The right flank of a mobile robot's base is a formed plastic skin only 2.3 mm thick, and it needs a raised panel that takes the scrapes from benches and trolleys. Measured from the floor under the base's centre, with y toward the rear, the flank at height 230 mm follows an arc that lies 226 mm out at y = -185, 221 at y = 0 and 197 at y = 250; it widens evenly by 4 mm down to height 36. The skin has two 3.4 mm holes at height 150, at y = -135 and y = -20, which can be reached only from inside. The panel may lie between heights 50 and 220 and between y = -185 and 170, and may stand up to 15 mm off the skin. It works indoors, and 60 are needed a year.

The back has to follow a flank that curves in plan and leans in height. Powder-printed PA12 gives that shape without a tool, which 60 a year would hardly repay, and it takes paint.

The panel is a trapezium, 212 mm long at its foot, 140 at its top and 132 high, with 20 mm corners. Its outside runs parallel to the flank, 10 mm proud, within the 15 allowed. The back is cut to the skin itself, so the edge closes all round.

It is hollow with 2.5 mm walls and open toward the skin, so that loose powder falls out. Two 10 mm bosses stand square to the skin over its holes. Their 2.3 mm pilot holes take 2.9 mm thread-forming screws from inside and end 1.8 mm short of the outer face, so no screw shows and none can catch.

The rim slopes at 45 degrees all round, 9.5 mm inward over its 10 mm height. If it stood square to the flank, a trolley's corner that slides along the skin would run into a 10 mm step instead of scraping past. The last 0.5 mm at the skin is an upright land, which spares the rim a feather edge; a corner rounded to 2 mm still rides over it. The hollow is drawn in behind the slope to keep the 2.5 mm wall, and the bosses stand 11 mm clear of it.

The model, in FreeCAD:

```python
"""Right side panel."""

import math
import FreeCAD as App
import Part
from FreeCAD import Vector

X = Vector(1, 0, 0)
WALL = 2.5
BOSS_D = 10
PILOT_HOLE = 2.3
FRONT_CORNER, REAR_CORNER, WAIST_HALF = (226, -232), (197, 250), 221
FLARE = 4
SKIRT_Z = 36
DECK_Z = 230
PANEL_PROUD, PANEL_OUTLINE = 10, [(-172, 84), (40, 84), (-20, 216), (-160, 216)]
PANEL_SCREWS = [(-135, 150), (-20, 150)]
PANEL_SLOPE = PANEL_PROUD - 0.5  # the rim leans in at 45 degrees, above a land at the skin

# The skirt's side is part of a cone about the centre of this circle
SIDE_CIRCLE = Part.Circle(Vector(*FRONT_CORNER, 0), Vector(WAIST_HALF, 0, 0), Vector(*REAR_CORNER, 0))
SIDE_CENTRE, SIDE_R = SIDE_CIRCLE.Center, SIDE_CIRCLE.Radius


def rounded_face(points, r):
    """A flat face with these corners, each rounded to radius r."""
    arcs = []
    for i, p in enumerate(points):
        a = (points[i - 1] - p).normalize()
        b = (points[(i + 1) % len(points)] - p).normalize()
        half = a.getAngle(b) / 2
        run = r / math.tan(half)
        middle = p + (a + b).normalize() * (r / math.sin(half) - r)
        arcs.append((p + a * run, middle, p + b * run))
    edges = []
    for i, (start, middle, end) in enumerate(arcs):
        edges.append(Part.Arc(start, middle, end).toShape())
        edges.append(Part.LineSegment(end, arcs[(i + 1) % len(arcs)][0]).toShape())
    return Part.Face(Part.Wire(edges))


def skirt_body(grow=0):
    """The drafted side of the tub, grown outwards."""
    return Part.makeCone(SIDE_R + grow + FLARE, SIDE_R + grow, DECK_Z - SKIRT_Z,
                         Vector(SIDE_CENTRE.x, SIDE_CENTRE.y, SKIRT_Z))


def panel_screws():
    """Places on the skirt's outside, each with the way that it faces."""
    places = []
    draft = FLARE / (DECK_Z - SKIRT_Z)
    for y, z in PANEL_SCREWS:
        r = SIDE_R + draft * (DECK_Z - z)
        dy = y - SIDE_CENTRE.y
        dx = math.sqrt(r ** 2 - dy ** 2)
        places.append((Vector(SIDE_CENTRE.x + dx, y, z), Vector(dx, dy, r * draft).normalize()))
    return places


def chamfer_outside(shape, size):
    """Chamfer all round the face that is furthest out along X."""
    outside = max(shape.Faces, key=lambda f: f.CenterOfMass.x)
    return shape.makeChamfer(size, outside.Edges)


def make_left_side_panel():
    outline = rounded_face([Vector(180, y, z) for y, z in PANEL_OUTLINE], 20)
    part = outline.extrude(X * 80).common(skirt_body(PANEL_PROUD))
    part = chamfer_outside(part, PANEL_SLOPE)

    room = outline.makeOffset2D(-WALL).extrude(X * 80).common(skirt_body(PANEL_PROUD - WALL))
    room = chamfer_outside(room, PANEL_SLOPE - (2 - 2 ** 0.5) * WALL)  # keeps the wall's thickness behind the slope
    for point, way in panel_screws():
        room = room.cut(Part.makeCylinder(BOSS_D / 2, PANEL_PROUD, point - way, way))

    part = part.cut(room)
    part = part.cut(skirt_body(0.03))
    for point, way in panel_screws():
        part = part.cut(Part.makeCylinder(PILOT_HOLE / 2, PANEL_PROUD - 1.8, point, way))
    return part


result = make_left_side_panel().mirror(Vector(0, 0, 0), X)
Part.show(result)
```
